- The left half of the cover round a crop-spraying helicopter's mast and rotor controls. The right half mirrors it and meets it on the centre plane.
- Datum: the mast's axis and the ground; x forward, y left, z up.
- Inside: control rods reach 60 mm from the mast at z 560. Turning links sweep a radius of 50 mm and pass out through the top at z 616.
- Fixing points: two posts with M5 threads, end faces at y 73, at x −100, z 460 and x 70, z 472.
- Front: the nose cover begins at x 136. Its tongue slides under this part, back to x 128.
- Rear: overlaps the tail fairing, whose edge slopes from x −158, z 438 to its ridge at x −268, z 523.
- Other half: a joiner 24 mm long, glued inside this half under the ridge at x −230, takes a screw through the right half.
- Outside: a tank's inner face at y 90, its shoulder at z 456, its cap within 50 mm of x 0. The screws must be reached with the tank in place.
- Rotor wash, sun, chemicals. 300 a year.

A large, light, curved skin at 300 a year suits vacuum forming in ABS, with one cheap tool for each half. The wall ends up about 1 mm thick. Bare ABS turns brittle in the sun, and solvents in the spray can crack it, so the outside is painted. Splitting the cover on the centre plane lets each half come off its tool sideways.

The lower part follows the body and ends at z 420. Above it rises an oval tower, 70 mm in half width at z 560 to clear the rods, and cut open at z 616 for the links. The opening runs on down the rear slope.

A screw on the curved flank would pull the thin skin crooked. Both fixing points are therefore flat-bottomed hollows, 14 mm across, that rest on the posts. They lie above the tank's shoulder and clear of its cap, so a straight driver reaches them.

The front edge stops 0.5 mm short of the nose cover. Inside corners of the trimmed edge are rounded at 10.5 mm, so cracks don't start there. A long shallow recess marks the flank.

The model, in FreeCAD:

```python
"""Turret left."""

import math
import FreeCAD as App
import Part
from FreeCAD import Vector

Y = Vector(0, 1, 0)


def tan(degrees):
    return math.tan(math.radians(degrees))


SKIN = 1.0
SKIRT, FORM_DROP = 3, 2.5  # the surface and the forming tool run this far past the seam
SEAM_DRAFT, SEAM_GAP = 4, 0.3
CANOPY_ROWS = [
    (-350, 76, 300, 430, 537, 2.4, 2.4), (-257, 82, 280, 425, 553, 2.5, 2.5), (-170, 85, 255, 415, 568, 2.6, 2.6),
    (-60, 86, 225, 395, 587, 2.6, 2.7), (60, 87, 210, 365, 594, 2.6, 2.8), (150, 91, 216, 342, 589, 2.6, 2.7),
    (195, 96, 231, 338, 585, 2.6, 2.6), (235, 98, 239, 338, 580, 2.6, 2.5), (285, 98, 233, 338, 571, 2.5, 2.4),
    (340, 94, 238, 338, 555, 2.4, 2.3), (400, 85, 251, 340, 530, 2.3, 2.2), (462, 71, 272, 344, 495, 2.2, 2.1),
    (506, 56, 302, 348, 460, 2.1, 2.1), (545, 36, 324, 352, 421, 2, 2), (564, 19, 337, 355, 390, 2, 2), (572, 3, 352, 357, 363, 2, 2)]
CHEEK, CHEEK_FROM, CHEEK_TO, CHEEK_Z, CHEEK_ABOVE, CHEEK_BELOW = 15, 370, 190, 336, 14, 50  # a bulge low on the body; it has faded out below this part's lower edge
TURRET_TOP = 616
TURRET_ROWS = [(520, -8, 135, 70), (560, -8, 120, 70), (590, -4, 102, 66), (610, 0, 82, 60), (630, 0, 48, 46)]  # z, x, half length, half width
COVER_Y = 73
COVER_SEAT_D = 14
TURRET_SEATS = [(-100, COVER_Y, 460), (70, COVER_Y, 472)]
CANOPY_FROM = 136
CANOPY_GAP = 0.5
SCOOP_AT, SCOOP_L, SCOOP_W, SCOOP_RAKE = (-62, 75, 506), 120, 14, 7
TURRET_SLOT = [(-43, 640), (-114, 580), (-150, 590)]  # the mast's opening runs on down the rear slope
TURRET_EDGE = [(-356, 556), (-165, 420), (CANOPY_FROM - CANOPY_GAP, 420), (CANOPY_FROM - CANOPY_GAP, 640),
               *TURRET_SLOT, (-356, 590)]
CLEAR = {3: 3.4, 4: 4.5, 5: 5.5, 6: 6.6}  # ISO 273 medium


def faired(rows, count):
    """Rows at even steps on curves that pass through the given ones without overshoot."""
    steps = [math.hypot(b[0] - a[0], 2 * max(abs(b[i] - a[i]) for i in (1, 2, 4))) ** 0.7 for a, b in zip(rows, rows[1:])]
    rates = [[(v - u) / h for u, v in zip(a, b)] for a, b, h in zip(rows, rows[1:], steps)]
    slopes = [rates[0], *([2 * p * q / (p + q) if p * q > 0 else 0 for p, q in zip(a, b)] for a, b in zip(rates, rates[1:])), rates[-1]]
    out = []
    for i in range(count):
        s, k = i * sum(steps) / (count - 1), 0
        while k < len(steps) - 1 and s > steps[k]:
            s, k = s - steps[k], k + 1
        t, h = s / steps[k], steps[k]
        out.append([(1 + 2 * t) * (1 - t) ** 2 * a + t * (1 - t) ** 2 * h * p + t * t * (3 - 2 * t) * b + t * t * (t - 1) * h * q
                    for a, b, p, q in zip(rows[k], rows[k + 1], slopes[k], slopes[k + 1])])
    return out


def rib(row, skirt, swell, half_count):
    """Points of the left half of a section, from its low edge to its high one."""
    x, half, low, mid, high, full_below, full_above = row
    points = []
    for k in range(-half_count, half_count + 1):
        s = abs(k) / half_count
        angle = math.pi / 2 * (0.4 * s + 0.6 * s ** 3)
        rise, n = (high - mid, full_above) if k > 0 else (low - mid, full_below)
        across, up = abs(math.cos(angle)), math.sin(angle)
        r = (across ** n + up ** n) ** (-1 / n)
        y = (half + skirt) * r * across
        z = mid + (rise - math.copysign(y * tan(SEAM_DRAFT), rise)) * r * up
        points.append(Vector(x, y - skirt + swell(x, z) * r * across, z))
    return points


def hull(rows, wall, skirt, swell, stations, half_count):
    """The left half of a smooth body along X, set in by wall."""
    ribs = [rib(row, skirt, swell, half_count) for row in faired(rows, stations)]
    last, wires = 2 * half_count, []
    for i, points in enumerate(ribs):
        before, after, moved = ribs[max(i - 1, 0)], ribs[min(i + 1, stations - 1)], []
        for k, p in enumerate(points):
            around = points[k + 1] - points[k - 1] if 0 < k < last else Vector(0, -1 if k else 1, 0)
            q = p + (after[k] - before[k]).cross(around).normalize() * wall
            moved.append(Vector({0: p.x + wall, stations - 1: p.x - wall}.get(i, q.x), q.y, q.z))
        side = Part.BSplineCurve()
        side.interpolate(Points=moved, Parameters=[float(k) for k in range(last + 1)])
        wires.append(Part.Wire([side.toShape(), Part.LineSegment(moved[-1], moved[0]).toShape()]))
    return Part.makeLoft(wires, True, False, False, 8)


def cheek(x, z):
    grown = min(max((CHEEK_FROM - x) / (CHEEK_FROM - CHEEK_TO), 0), 1)
    return CHEEK * grown * grown * (3 - 2 * grown) * math.exp(-((z - CHEEK_Z) / (CHEEK_ABOVE if z > CHEEK_Z else CHEEK_BELOW)) ** 2)


def slot(centre, reach, radius, rake):
    """A slot's outline across Y, with its end arcs centred at reach from the middle."""
    u = Vector(math.cos(math.radians(rake)), 0, math.sin(math.radians(rake)))
    v = Vector(-u.z, 0, u.x)
    a, b = centre + u * reach, centre - u * reach
    u, v = u * radius, v * radius
    return Part.Wire([
        Part.LineSegment(b - v, a - v).toShape(),
        Part.Arc(a - v, a + u, a + v).toShape(),
        Part.LineSegment(a + v, b + v).toShape(),
        Part.Arc(b + v, b - u, b - v).toShape()])


def dimple(at, length, width, wall, rake=0, depth=14):
    """A flat-bottomed hollow with sides at 45 degrees, sunk into a left half."""
    x, y, z = at
    bottom = Vector(x, y + SKIN - wall, z)
    radius = width / 2 + wall * tan(22.5)
    if length > width:
        reach = (length - width) / 2
        return Part.makeLoft([slot(bottom + Y * rise, reach, radius + rise, rake) for rise in (0, depth)], True, True)
    return Part.makeCone(radius, radius + depth, depth, bottom, Y)


def left_of(shape, y):
    """The part of a shape that lies beyond y."""
    return shape.common(Part.makeBox(1200, 200, 600, Vector(-500, y, 100)))


def turret_form(wall):
    rows = [Part.Wire(Part.Ellipse(Vector(x, 0, z), length - 1.3 * wall, width - wall).toShape())
            for z, x, length, width in TURRET_ROWS]
    form = left_of(Part.makeLoft(rows, True, False, False, 8), 0.2 - SKIRT)
    form = form.fuse(hull(CANOPY_ROWS, wall, SKIRT, cheek, 40, 13))
    for seat in TURRET_SEATS:
        form = form.cut(dimple(seat, COVER_SEAT_D, COVER_SEAT_D, wall, depth=16))
    form = form.cut(dimple(SCOOP_AT, SCOOP_L, SCOOP_W, wall, SCOOP_RAKE))
    return left_of(form, -FORM_DROP if wall else SEAM_GAP / 2)


def turret_outline():
    """A block along Y that holds all that is left of the sheet once it is trimmed."""
    points = [Vector(x, -10, z) for x, z in TURRET_EDGE]
    block = Part.Face(Part.makePolygon(points + points[:1])).extrude(Y * 150)
    block = block.makeFillet(10.5, [e for e in block.Edges if e.BoundBox.YLength > 1])
    return block.common(Part.makeBox(600, 200, 300, Vector(-400, -20, TURRET_TOP - 300)))


def make_turret_left():
    turret = turret_form(0).cut(turret_form(SKIN))
    turret = turret.common(turret_outline())
    for seat in TURRET_SEATS:
        turret = turret.cut(Part.makeCylinder(CLEAR[5] / 2, 2 * SKIN, Vector(*seat), Y))
    return turret


result = make_turret_left()
Part.show(result)
```
